- Holds a small magnet in front of an angle sensor, so that a wrist's roll angle can be read.
- Datum: the underside of an M5 cap screw's head, on the roll axis; up is positive.
- Screw head: 8.5 mm diameter, 5 mm high. It turns with the shaft, and the piece turns with it.
- Under the head: a flat steel washer, 15 mm diameter, its top at the datum. It turns too.
- Magnet: 6 mm diameter, 3 mm thick, flat side up and centred.
- Sensor chip: its face is at +42.3 mm and wants a 2 mm gap.
- Way in: from above, through a 12.5 mm hole, once the screw is tight.
- A bevel gear's teeth come within 14 mm of the axis.
- Speed 90°/s; no load but its own weight.
- One a year.

Nothing pulls on this piece; it only has to be straight, non-magnetic and the right height. A solid PETG print does that, standing on its foot with a brim.

The foot stands on the washer, which keeps the post square, so the height is 42.3 − 2 = 40.3 mm. The foot is 11.5 mm across, so it drops through the 12.5 mm hole. Inside is an 8.8 mm socket that fits over the screw's head with 0.15 mm all round for glue, and the head centres it. The socket's roof is a cone, so it prints without support.

Above the foot the post narrows to 9 mm. The top has a pocket 6.3 mm wide and 3 mm deep, where the magnet is glued flush. That also keeps the magnet over 30 mm from the steel screw, which could otherwise disturb its field.

The model, in CadQuery:

```python
"""Magnet post. Sits over the head of the roll shaft's screw, and holds the magnet under the sensor."""

import cadquery as cq

SLIP, BOND = 0.02, 0.3  # play of a shaft that slides out of its bearing, and of a printed seat that epoxy fills
MAGNET = (6, 3)
SENSOR_GAP = 2
CHIP_T = 1.5
CUBE_ROOM = (-29, 32, -97, -42)
ROLL_BOSS_END = -136
ROLL_SHAFT_OUT = [(10, -146, -143), (33, -143, -137), (17.5, -137, ROLL_BOSS_END), (15 - SLIP, ROLL_BOSS_END, -97.2), (12, -97.2, -87)]
MAGNET_POST = (11.5, 9)

POST_FOOT, POST_TOP = ROLL_SHAFT_OUT[-1][2] + 1.2, CUBE_ROOM[3] - CHIP_T - SENSOR_GAP
CAP_HEADS = {3: (5.5, 2.5), 4: (7, 3), 5: (8.5, 4), 6: (10, 5), 8: (13, 6)}  # head, key

(foot, stem), height = MAGNET_POST, POST_TOP - POST_FOOT
socket = (CAP_HEADS[5][0] + BOND) / 2

result = (
    cq.Workplane("XZ")
    .polyline([(0, 6 + socket), (socket, 5), (socket, 0), (foot / 2, 0), (foot / 2, 6), (stem / 2, 8), (stem / 2, height), (0, height)])
    .close()
    .revolve(360, (0, 0), (0, 1))
    .faces(">Z")
    .workplane(origin=(0, 0, height))
    .hole(MAGNET[0] + BOND, MAGNET[1])
)
```
